Inside a rubber pad on a brick clamp's gripping bar runs a strip that clamps the pad down and carries it across a gap. The pad is 398 mm long. It starts at one end of the bar's middle tube, 98 mm from the bar's centre, and ends 300 mm beyond the centre on the other side. With the outer tube drawn out, nothing supports it from 98 to 260 mm. Its channel is 25.8 mm wide and 9.9 mm high. Bosses of 12.7 mm pass through the strip, 75 mm to each side of the centre, and flange bolts with 18 mm flanges hold it. Over the gap the bricks may press with 33 N/mm. It gets wet; 160 a year are wanted.

Over the 162 mm gap the strip is a small beam: 33 × 162² / 8 = 108 Nm. The channel takes flat bar of 25.4 × 9.53 mm, which makes that about 280 MPa. Aluminium 6061-T6 would be at its yield, so the strip is S355, zinc plated against the wet.

It is 388 mm long, 5 mm short of the pad at each end, so that no steel edge shows. On the far side of the gap it still reaches 35 mm over the outer tube and rests there through the rubber. Two 13.5 mm holes pass the bosses with 0.4 mm a side, and leave enough steel round them for the bolts' flanges. Both lie over the middle tube, outside the gap, where they don't weaken the span. Sawing and drilling are all it needs.

CAD program (build123d, mm):

```python
"""Centre strip. Carries its rubber across the gap to the end tube.

x = 0 is the strip's middle, 101 mm from the bar's centre toward the gap, which lies on +x.
"""

from build123d import *

T10 = 9.53
END_IN = 100
END_TRAVEL = 160
CENTRE_L = 196
PAD_LAP = 40
CENTRE_PAD_L = CENTRE_L / 2 + END_IN + END_TRAVEL + PAD_LAP
CENTRE_PAD_X = (CENTRE_PAD_L - CENTRE_L) / 2
PAD_STRIP_W = 25.4
STRIP_SHORT = 5
PAD_BOSS_HOLE = 13.5
CENTRE_PAD_SCREWS = (-75 - CENTRE_PAD_X, 75 - CENTRE_PAD_X)
UP = (Align.CENTER, Align.CENTER, Align.MIN)
length = CENTRE_PAD_L
screws = CENTRE_PAD_SCREWS

with BuildPart() as bar:
    Box(length - 2 * STRIP_SHORT, PAD_STRIP_W, T10, align=UP)
    with Locations(*[(x, 0, T10) for x in screws]):
        Hole(PAD_BOSS_HOLE / 2)

result = bar.part
```
